This part hangs a lift arm's control handle from its rope, and lets the handle turn freely under load. Heights are from the top of the handle's 3 mm inner plate, which your part clamps.

- Below: the handle's central shaft, thread M30 × 1.5 from 3 to 18 mm. It must not work loose.
- The handle's plastic roof has a 50.6 mm opening round your part.
- Above: the rope's end fitting. Its 12 mm stem comes down through your part, and its 28 mm shoulder stays just clear of it, at 87.9 mm.
- On the stem: a 51101 thrust bearing (12 × 26 × 9), upper race 14.4 mm below that shoulder, then an M12 castle nut with a 3 × 18 mm pin at 52.5 mm. The pin must be driven and inspected in place.
- A cable dish sits on top at 87.5 mm, with three M4 screws on a 40 mm circle.

Load: 829 N, 1,025 N at proof. 200 a year.

The rope pulls up and the handle pulls down, so the part is a cup turned over: the bearing pushes up under its closed end. The neighbours leave 14 mm for that end, and 1 kN hardly stresses it.

C45 bright bar of 50 mm passes the roof's opening without turning the outside. Everything inside is bored from below. A 28.5 mm core lets bearing and nut in, and ends in a 26.1 mm seat, 4 mm deep, that centres the upper race. The same core is the drill size for the M30 × 1.5 thread, cut 22 mm deep, so all 15 mm of the shaft's thread engage.

An M5 set screw from the side locks that thread. A 5 mm hole runs right across at the pin's height, to drive it and to see it. The steel is zinc plated.

The part in OpenSCAD (millimetres):

```openscad
// Swivel housing. Its foot rests on the handle's inner plate, at z = 141.5 here: take 141.5 off each z for the brief's height.

$fn = 96;
eps = 0.01;

PITCH = 0.7;  // pitch of the M4 threads
FINE = 1.5;   // pitch of the M30 thread
SHELL_T = 2.5;
ROOF = 144;
SWIVEL_D = 50;
SWIVEL_TOP = 229;
SWIVEL_ROOF = 14;
SWIVEL_M = 30;
DISH_PCD = 40;
B51101 = [12, 26, 9];  // thrust bearing: bore, outside diameter, height
CASTLE_H = 10;
PIN_ACCESS = 5;
EDGE = 0.5;  // outer chamfers

SWIVEL_FOOT = ROOF - SHELL_T;
THRUST_TOP = SWIVEL_TOP - SWIVEL_ROOF;
THREAD_TOP = SWIVEL_FOOT + 22;
LOCK_Z = SWIVEL_FOOT + 11;
NUT_TOP = THRUST_TOP - B51101[2];
NUT_PIN_Z = NUT_TOP - CASTLE_H - 2;

core = SWIVEL_M - FINE;
seat = B51101[1] + 0.1;
stem = B51101[0] + 0.2;

// A hole down from the origin, open at the top.
module hole(d, depth) {
    translate([0, 0, -depth])
        cylinder(d = d, h = depth + eps);
}

// A blind thread, drilled three pitches deeper.
module tapped(m, pitch, depth) {
    hole(m, depth);
    hole(m - pitch, depth + 3 * pitch);
}

// A place on the +y side, looking out of it.
module on_side(z) {
    translate([0, SWIVEL_D / 2, z])
        rotate([-90, 0, 0])
            children();
}

module body() {
    rotate_extrude()
        polygon([
            [SWIVEL_M / 2, SWIVEL_FOOT],
            [SWIVEL_D / 2 - EDGE, SWIVEL_FOOT],
            [SWIVEL_D / 2, SWIVEL_FOOT + EDGE],
            [SWIVEL_D / 2, SWIVEL_TOP - EDGE],
            [SWIVEL_D / 2 - EDGE, SWIVEL_TOP],
            [stem / 2, SWIVEL_TOP],
            [stem / 2, THRUST_TOP],
            [seat / 2, THRUST_TOP],
            [seat / 2, THRUST_TOP - 4],
            [core / 2, THRUST_TOP - 4],
            [core / 2, THREAD_TOP],
            [SWIVEL_M / 2, THREAD_TOP]
        ]);
}

difference() {
    body();

    // dish screws
    for (a = [60, 180, 300])
        rotate([0, 0, a])
            translate([DISH_PCD / 2, 0, SWIVEL_TOP])
                tapped(4, PITCH, 8);

    // lock screw
    on_side(LOCK_Z) hole(5, 12);

    // the nut's pin is driven and inspected here
    on_side(NUT_PIN_Z) hole(PIN_ACCESS, SWIVEL_D + eps);
}
```
